- Closes the battery bay under a toy robot. A child must not open it without a tool, and its screw must stay with it.
- Datum: centre of the opening, at the outer surface; x along, y across, z inward.
- Opening: 56 x 21 mm. Ledges at both x ends start at z 1.4.
- At the −y edge, a pocket 10 wide starts at z 1.5 and reaches 2 mm past the edge.
- At the +y side, a thread for a 2.2 mm screw (head 4.2) stands at y 14.3, above a pocket 7.4 wide and 3.6 deep that opens into the bay.
- A 21 g battery rests on it through soft padding, also in a fall.
- Make 100,000 a year.

One screw is enough if the far edge hooks in. A tongue 9.4 mm wide reaches 1.8 mm into the pocket at −y; its lower corner is bevelled so that the door can swing shut about it.

The plate is 55.6 x 20.6 mm, which leaves 0.2 mm all round, and 1.4 mm thick, so that it lies flush on the ledges.

At +y a round lug, 3.2 mm deep, sinks the screw's head. The head sits on a floor 1.4 mm thick with a 2.4 mm hole. The pocket is 0.4 mm deeper than the lug, which leaves room for a thin washer that grips the thread and keeps the screw captive.

ABS, injection moulded, gives plate, tongue and lug in one shot. The tongue lies wholly past the plate's edge where it overhangs, so the mould opens straight.

The part in build123d (millimetres):

```python
"""Cell door."""

import math
from build123d import *

FINE_DRAFT = 0.7  # posts, ribs and bores, degrees
CLEAR_D = 2.4
WELL_D, WELL_TUBE_D, WELL_FLOOR = 4.8, 7, 1.4  # the sunk seat of a screw
BAY_W = 56
BAY_L = 21
BAY_GAP = 10
DOOR_T, DOOR_PLAY, DOOR_LUG_OFF, DOOR_LUG_H, TONGUE_L = 1.4, 0.2, 3.8, 3.2, 2
Z = Vector(0, 0, 1)


def slope(degrees):
    return math.tan(math.radians(degrees))


def turned(profile, at=(0, 0, 0), way=Z):
    """A body of revolution from points (radius, distance along way)."""
    face = Face(Wire.make_polygon([(r, 0, h) for r, h in profile]))
    return Plane(at, z_dir=way) * Solid.revolve(face, 360, Axis.Z)


def peg(at, way, d, length, draft=0.0):
    """A round that starts at its diameter and widens by the draft."""
    return turned([(0, 0), (d / 2, 0), (d / 2 + length * slope(draft), length), (0, length)], at, way)


def well_bore(at, way, length):
    r, clear = WELL_D / 2, CLEAR_D / 2
    return turned([(0, -0.1), (clear, -0.1), (clear, WELL_FLOOR), (r, WELL_FLOOR), (r + length * slope(FINE_DRAFT), length), (0, length)], at, way)


def slot(a, b, width):
    with BuildSketch() as sketch:
        SlotArc(Edge.make_line(a, b), width)
    return sketch.face()


width = BAY_W
length = BAY_L
tongue = BAY_GAP

screw, end = (0, length / 2 + DOOR_LUG_OFF, DOOR_LUG_H), DOOR_PLAY - length / 2
with BuildPart() as door:
    with BuildSketch():
        RectangleRounded(width - 2 * DOOR_PLAY, length - 2 * DOOR_PLAY, 0.6)
        add(slot((0, length / 2 - 1), screw[:2], WELL_TUBE_D - 0.2))
    extrude(amount=DOOR_T)
    add(peg(screw, -Z, WELL_TUBE_D - 0.3, DOOR_LUG_H - 1))
    add(well_bore(screw, -Z, 4), mode=Mode.SUBTRACT)
    with BuildSketch(Plane.YZ):
        Polygon((end, DOOR_T), (end + 1.6, DOOR_T), (end + 1.2, DOOR_T + 1.5), (end - TONGUE_L, DOOR_T + 1.5), (end - TONGUE_L, DOOR_T + 0.65), (end - TONGUE_L + 0.6, DOOR_T + 0.35), (end, DOOR_T + 0.35), align=None)
    extrude(amount=tongue / 2 - 0.3, both=True)

result = door.part
```
